A toothed belt turns back at the end of a rail, and this part is the surface that it runs on. The belt is 5 mm wide and 2.4 mm thick, with its teeth toward the part. It wraps half a turn and loads the part with 24 N at rest and 68 N at worst, at about 300 rpm.

The part turns on two 625 bearings, 16 mm outside diameter and 5 mm wide. A spacer, 10 mm in diameter and 4 mm long, separates their inner rings. An M5 bolt clamps this stack and has to find its way through the spacer.

The upper run goes straight into a slot in the rail. The slot's throat is 6.2 mm wide, and its upper edge lies 8.5 mm above the part's axis. The belt's teeth should leave the part above that edge, and the belt must not wander into the sides. Conditions are dry and indoors; 300 a year.

The slot sets both main sizes. An 18 mm running diameter puts the teeth 9 mm above the axis, 0.5 mm over the throat's edge. A 6 mm groove lets the 5 mm belt wander 0.5 mm a side, which stays inside the 6.2 mm throat. The flanges are 22 mm across and 4 mm thick, and they fill out the 14 mm length of the bearing stack.

This pulley only turns the belt and does not drive it, so a smooth surface is enough and no teeth need cutting. Acetal is turned from bar in one chucking, with groove and seats on one axis.

The 15.91 mm seats press on the bearings and leave about 1 mm of wall under the groove's edges, where the steel rings back it. Under the groove's middle is a 3.95 mm rib, 0.05 mm thinner than the spacer, so the bolt's force stays in the inner rings and doesn't creep the plastic. The rib's 10.6 mm bore holds the spacer near the axis for the bolt.

CAD program (CadQuery, mm):

```python
"""Idler shell."""

import cadquery as cq

BEARING_W = 5
BEARING_SEAT = 15.91  # 625 outer ring pressed into acetal
BEARING_RIB_D = 10.6  # the rib parts the two bearings, and keeps their spacer within 0.3 of the axis for the bolt's tip to find
RIB_PLAY = 0.05  # the rib is thinner than the spacer, so the bolt loads the inner rings only
LEAD_IN = 0.3
BELT_W = 5
PULLEY_FACE = BELT_W + 1
IDLER_D, IDLER_FLANGE_D = 18, 22
IDLER_SPACER_H = 4
IDLER_W = 2 * BEARING_W + IDLER_SPACER_H
IDLER_FLANGE_T = (IDLER_W - PULLEY_FACE) / 2


def bearing_shell(outside, width, spacer):
    """A ring with a 625 seat in each side of a rib. outside: (r, z) from the middle plane to the side."""
    seat, rib = BEARING_SEAT / 2, spacer - RIB_PLAY
    half = [*outside, (seat + LEAD_IN, width / 2), (seat, width / 2 - LEAD_IN), (seat, rib / 2), (BEARING_RIB_D / 2, rib / 2)]
    return (
        cq.Workplane("XZ")
        .polyline([*half, *[(r, -z) for r, z in reversed(half)]])
        .close()
        .revolve(360, (0, 0), (0, 1))
    )


inside = IDLER_W / 2 - IDLER_FLANGE_T
flange = IDLER_FLANGE_D / 2
outside = [(IDLER_D / 2, inside), (flange - LEAD_IN, inside), (flange, inside + LEAD_IN), (flange, IDLER_W / 2 - LEAD_IN), (flange - LEAD_IN, IDLER_W / 2)]

result = bearing_shell(outside, IDLER_W, IDLER_SPACER_H)
```
